Please cover the top of the robot's horizontal arm, where cables and a control card lie open to dust and oil mist. Datum: the arm's front end, middle, at its flat roof.

The arm is 240 mm wide, with flat sides down to 208 mm below the roof. Its rear end slants forward going up, 31° from vertical, and meets the roof at 1,221 mm. Four pillars, 85 mm high with M6 threads, stand at x = ±42, 997 and 1,087 mm back; a chain bracket is screwed down on them through the cover. M5 threads are in the left side at 202, 682 and 1,162 mm, 193 mm down. A post 104 mm wide stands on the roof, its back face 73 mm from the front; from 95 mm above the roof it widens and reaches back to 170 mm. A head plate stands against the front end and rises 93 mm above the roof; a separate cap closes the rear end. The card (96 × 150 mm, centred at 292 mm) must stay reachable. Cable bundles pass up at 122 and 907 mm, the second 8 mm left of the middle, and a motor cable leaves to the left at 402 mm. A 5 mm switch cable passes the post on its right and leaves over the arm's right edge, just behind the head plate. 300 a year.

At 300 a year a bent sheet avoids a large tool for a cover of this length. I use 2 mm aluminium with four bends: a 114 mm wide roof resting on the pillars, two sloping shoulders, and two walls that hang 206 mm below the arm's roof, 2 mm short of where its flat sides end.

The sloping shoulders make the section stiff and leave side room for cables. All rear edges follow the arm's slant.

The roof starts 77 mm from the front, 4 mm behind the post. The right shoulder is cut back too, for the switch cable, while the left shoulder and both walls run on to the front. The hood slides on from the rear, under the wide part of the post.

The sheet alone would not keep out dust and oil mist: on each side of the post it leaves a gap up to 68 mm wide and 85 mm high, about 33 cm², open toward the front. Before the hood slides on, a piece of closed-cell foam 20 mm thick, cut 2 mm larger all round than the hood's inside and slit for the switch cable, is therefore glued to the arm's roof against the back of the post. It ends 93 mm from the front, so the hood's roof covers 16 mm of it, and the first cable hole, which begins at 97 mm, stays clear. The right wall gets edge trim where that cable crosses it, 5 mm deep at most, as the wall's edge stands only 4.6 mm above the arm's roof there, and below that only the roof's rounded edge leaves the trim room. The front edges of the left shoulder and both walls end 1 mm short of the head plate; if they touched it, the screw holes might not meet their threads.

A 94 × 170 mm window lies over the card, with four clinch nuts round it for a hatch, so the card, tilted slightly, can be changed with the hood on. Two 50 mm holes pass the cable bundles and a 32 mm hole in the left shoulder the motor cable, all sized for grommets. I choose closed grommets, slit for the cables: open rings would leave 15 to 16 cm² free round the cables in each roof hole and 5 cm² in the shoulder, and let dust and oil mist in. Three screws hold the left wall, and the bracket's four screws clamp the roof to the pillars, so the bracket's load does not rest on thin sheet alone.

The part in build123d (millimetres):

```python
"""Hood. Five walls bent from one sheet; the roof is notched for the chain post, the right shoulder for the switch cable.
x runs to the right, y backward and z up; the arm's front end lies at y = -352 and its flat roof at z = 377.
The foam behind the post, the right wall's edge trim and the closed grommets are pieces of their own."""

import math
from build123d import *

CLEAR = {3: 3.4, 4: 4.5, 5: 5.5, 6: 6.6, 8: 9, 12: 13.5}
CLINCH = 5.4
BLOCK_H = 33
SEAT_T = 8
CARRIAGE_T = 18
CARRIAGE_Z = SEAT_T + BLOCK_H
DECK_Z = CARRIAGE_Z + CARRIAGE_T
ARM_Z = DECK_Z + BLOCK_H
ARM_FRONT, ARM_REAR, ARM_SLANT = -352, 1040, 31
ARM_HALF = 122
ROOF_RIB_X = 42
HOOD_T, HOOD_Z, HOOD_CREASE, HOOD_TOP, HOOD_ROOF, HOOD_NOTCH = 2, 171, 385, 464, 57, -275
HOOD_SCREWS, HOOD_SCREW_Z = (-150, 330, 810), 184
HOOD_PORTS, HOOD_PORT = ((0, -230), (-8, 555)), 50  # cable ways in the roof
MOTOR_PORT = (50, 32)  # the Y motor's cable and plug pass the left shoulder here
HATCH_WAY = (94, 170)
HATCH_SCREWS = (50, 190)
CARD_Y = -60
CRANE_SCREWS = (645, 735)
LEFT = (-1, 0, 0)
RIGHT = (1, 0, 0)
BACK = (0, 1, 0)


def bend_points(a, b, c, r):
    """Start, middle and end of the arc of radius r that rounds the corner a-b-c."""
    u, v = (a - b).normalized(), (c - b).normalized()
    half = math.radians(u.get_angle(v)) / 2
    return b + u * (r / math.tan(half)), b + (u + v).normalized() * (r / math.sin(half) - r), b + v * (r / math.tan(half))


def outline(points):
    """A face through the corners (x, y) or (x, y, radius)."""
    spots = [Vector(*p[:2]) for p in points]
    corners = [bend_points(spots[k - 1], b, spots[(k + 1) % len(spots)], p[2]) if len(p) > 2 else (b,) for k, (b, p) in enumerate(zip(spots, points))]
    edges = []
    for before, here in zip(corners[-1:] + corners, corners):
        if (here[0] - before[-1]).length > 1e-6:
            edges.append(Edge.make_line(before[-1], here[0]))
        if len(here) > 1:
            edges.append(Edge.make_three_point_arc(*here))
    face = Face(Wire(edges))
    return face if face.normal_at().Z > 0 else -face


def pad(x0, x1, y0, y1, r=0):
    """A rectangle between those edges, with corners of radius r."""
    return outline([(x, y, r)[:3 if r else 2] for x, y in ((x0, y0), (x1, y0), (x1, y1), (x0, y1))])


def flange(wall, a, b, angle, t, reach, r=None):
    """Bends a flange off the edge a-b of the sheet that lies on the plane wall, to the edge's left, with an inside radius of r, or t.
    reach is its flat length, or its corners along and away from the edge. Gives the flange's own plane."""
    start, end = wall.from_local_coords(a), wall.from_local_coords(b)
    along, span, r = (end - start).normalized(), (end - start).length, r or t
    axis = Axis(start + wall.z_dir * (t + r if angle > 0 else -r), along if angle > 0 else -along)
    revolve(Face(Wire.make_polygon([start, end, end + wall.z_dir * t, start + wall.z_dir * t])), axis, abs(angle))
    turned = Vector(Vertex(start).rotate(axis, abs(angle)))
    plane = Plane(turned, along, wall.z_dir.rotate(Axis((0, 0, 0), along), angle))
    extrude(plane * (outline(reach) if isinstance(reach, list) else pad(0, span, 0, reach)), t, plane.z_dir)
    return plane


def row(pitch, count):
    return [(k - (count - 1) / 2) * pitch for k in range(count)]


def facing(way, x=0, y=0, z=0, along=None):
    """The place at (x, y, z) whose own z points that way; its own x is level, or along."""
    return Plane((x, y, z), along or (RIGHT if way[0] == 0 else (0, way[0], 0)), way).location


def slant(z):
    """The y of the X arm's slanted rear end at that height."""
    return ARM_REAR - (z - ARM_Z) * math.tan(math.radians(ARM_SLANT))


SHOULDER = facing((HOOD_CREASE - HOOD_TOP, 0, ARM_HALF - HOOD_ROOF), -(ARM_HALF + HOOD_ROOF) / 2, MOTOR_PORT[0], (HOOD_TOP + HOOD_CREASE) / 2, BACK)
HATCH_HOLES = [(x, y) for x in row(HATCH_SCREWS[0], 2) for y in row(HATCH_SCREWS[1], 2)]

t, (run, drop) = HOOD_T, (ARM_HALF - HOOD_ROOF, HOOD_TOP - HOOD_CREASE)
pitch = math.degrees(math.atan2(drop, run))
top_cut, crease_cut = (2 * t * math.tan(math.radians(a / 2)) for a in (pitch, 90 - pitch))
half, shoulder, wall = HOOD_ROOF - top_cut, math.hypot(run, drop) - top_cut - crease_cut, HOOD_CREASE - HOOD_Z - crease_cut
roof, ends = Plane.XY.offset(HOOD_TOP - t), [slant(z) - 1 for z in (HOOD_TOP, HOOD_CREASE, HOOD_Z)]
with BuildPart() as hood:
    extrude(roof * pad(-half, half, HOOD_NOTCH, ends[0]), t)
    # Left side, measured backward from the notch
    front, (top, crease, hem) = ARM_FRONT + 1 - HOOD_NOTCH, (y - HOOD_NOTCH for y in ends)  # 1 mm of play at the head plate
    left = flange(roof, (-half, HOOD_NOTCH), (-half, ends[0]), -pitch, t, [(front, t), (-t, t), (0, 0), (top, 0), (crease, shoulder), (front, shoulder)])
    flange(left, (front, shoulder), (crease, shoulder), pitch - 90, t, [(0, 0), (crease - front, 0), (hem - front, wall), (0, wall)])
    with Locations(SHOULDER):
        Hole(MOTOR_PORT[1] / 2, 2 * t)
    # Right side, measured forward from the rear end
    right = flange(roof, (half, ends[0]), (half, HOOD_NOTCH), -pitch, t, [(0, 0), (top, 0), (top, shoulder), (top - crease, shoulder)])
    flange(right, (top - crease, shoulder), (top, shoulder), pitch - 90, t, [(0, 0), (crease, 0), (crease + t, t), (crease - front, t), (crease - front, wall), (crease - hem, wall)])
    with BuildSketch(roof), Locations((0, CARD_Y)):
        RectangleRounded(*HATCH_WAY, 3)
    extrude(amount=t, mode=Mode.SUBTRACT)
    with Locations((0, CARD_Y, HOOD_TOP)), Locations(HATCH_HOLES):
        Hole(CLINCH / 2, 2 * t)
    with Locations([(*port, HOOD_TOP) for port in HOOD_PORTS]):
        Hole(HOOD_PORT / 2, 2 * t)
    with Locations([(s * ROOF_RIB_X, y, HOOD_TOP) for s in (-1, 1) for y in CRANE_SCREWS]):
        Hole(CLEAR[6] / 2, 2 * t)
    with Locations([facing(LEFT, -ARM_HALF, y, HOOD_SCREW_Z) for y in HOOD_SCREWS]):
        Hole(CLEAR[5] / 2, 2 * t)

result = hood.part
```
